A driverless floor scrubber carries its front swivel caster on an upright wall under the deck. x is measured from the centreline, z from the floor.

- Deck above: 4 mm plate, underside z 296, slots for 20 mm tabs at x ±200.
- Caster plate: 6 mm thick, underside z 90, 300 mm wide, meeting the front face with 20 mm tabs at x ±125.
- Sensor shelf: 3 mm, underside z 184, 20 mm tabs at x ±200.
- Two 6 mm braces butt the rear face, inner faces x ±28, from z 112 up.
- Two 4 mm ribs on the caster plate butt the front face, inner faces x ±100, from z 96 to 117.
- The caster swivels 45 mm ahead of the front face and sweeps a 57 mm radius up to z 72.
- Leads pass to sensors at x ±181, z 239, and singly (4 mm) at (−12, 280) and (160, 78).
- Load: 460 N upward, up to 65 mm ahead, with 600 N fore and aft at the floor.
- Stay within x ±285 and above z 45. Wet surroundings.
- 300 a year.

The wall is a flat plate that joins several others, so I cut it by laser from 4 mm S235 and weld it, with powder coat against the wet. Tabs on its top edge and slots for the caster plate and shelf locate everything before welding.

The hard spot is where the caster plate's load passes through the wall into the braces. In reverse the loads add. With braces that end at z 112, the moment at their foot is 600 N × 112 mm plus 460 N × 65 mm, or 97 N·m. Over the plate's 300 mm width, 4 mm steel has 800 mm³, so about 121 MPa on average. But the pair is only 68 mm wide, so with 16 mm of spread to each side about 100 mm of wall, or 267 mm³, would carry most of the moment: up to 364 MPa, where S235 yields at 235. The ribs stand 66 mm further out and help little.

So I've asked the braces' designer to run them down to z 80, 32 mm lower, and the wall reaches down to z 78 in front of them. The braces then back the caster plate from above and below. At the plate the moment is 600 N × 93 mm plus 460 N × 65 mm, or 86 N·m. Through 3 mm welds above and below it and the 4 mm wall, the 6 mm plate bears on 20 mm of each brace's height. Two braces 6 mm thick have 800 mm³ there, so about 107 MPa. Feet at z 90, level with the plate's underside, would leave 13 mm, 338 mm³ and 254 MPa. The stress is higher close to the braces, which is to be tested. With braces that still end at z 112 the wall is too weak, so none is to be made before they are changed.

The caster sweeps 12 mm past the front face, so the lower edge has a notch 140 mm wide up to z 78, 6 mm above the sweep. Two windows, 170 × 65 mm with 15 mm corners, pass the sensor leads. The two single leads get 16 mm holes that take grommets.

The part in CadQuery (millimetres):

```python
"""Front wall, drawn lying flat: x from the centreline, y is the height above the floor, z runs from the rear face (0) to the front face (4)."""

import cadquery as cq

SIDES = (1, -1)  # +x is the robot's left
BAND_Z = 184
BUMPER_Z = 78
TAPE_LEAD, RAM_LEAD = (160, BUMPER_Z), (-12, 280)
SHEET = 3
DECK_T = 4
CHEEK_T = 6
DECK_Z = 300
TAB, TAB_PLAY = 20, 0.2  # the welded plates are located by tabs in slots
DECK_TABS = (-200, 200)
CASTER_TAB = 125
ROOF_TAB = 200
CASTER_Z = 90
GROMMET_D = 16


def both(u, v):
    return [(s * u, v) for s in SIDES]


def make_front_wall():
    """The notch clears the caster, and leaves wall below the caster plate for the feet of the braces."""
    bottom, top, notch_top = 52, DECK_Z - DECK_T, CASTER_Z - 12

    wall = (
        cq.Workplane("XY")
        .moveTo(0, (bottom + top) / 2)
        .rect(2 * 274, top - bottom)
        .extrude(DECK_T)
        .moveTo(0, (bottom + notch_top) / 2)
        .rect(2 * 70, notch_top - bottom)
        .cutBlind(DECK_T)
    )
    wall = wall.edges("|Z").edges(">>Y[1]").fillet(10)
    wall = wall.edges("|Z").edges("<Y").fillet(5)

    # tabs end 0.5 short in the deck
    wall = wall.pushPoints([(u, top) for u in DECK_TABS]).rect(TAB, 2 * DECK_T - 1).extrude(DECK_T)

    windows = (
        cq.Workplane("XY")
        .pushPoints(both((70 + 240) / 2, (205 + 270) / 2))
        .rect(240 - 70, 270 - 205)
        .extrude(DECK_T)
        .edges("|Z")
        .fillet(15)
    )

    return (
        wall.cut(windows)
        .pushPoints([TAPE_LEAD, RAM_LEAD])
        .circle(GROMMET_D / 2)
        .cutBlind(DECK_T)
        .pushPoints(both(CASTER_TAB, CASTER_Z + CHEEK_T / 2))
        .rect(TAB + TAB_PLAY, CHEEK_T + TAB_PLAY)
        .cutBlind(DECK_T)
        .pushPoints(both(ROOF_TAB, BAND_Z + SHEET / 2))
        .rect(TAB + TAB_PLAY, SHEET + TAB_PLAY)
        .cutBlind(DECK_T)
    )


result = make_front_wall()
```
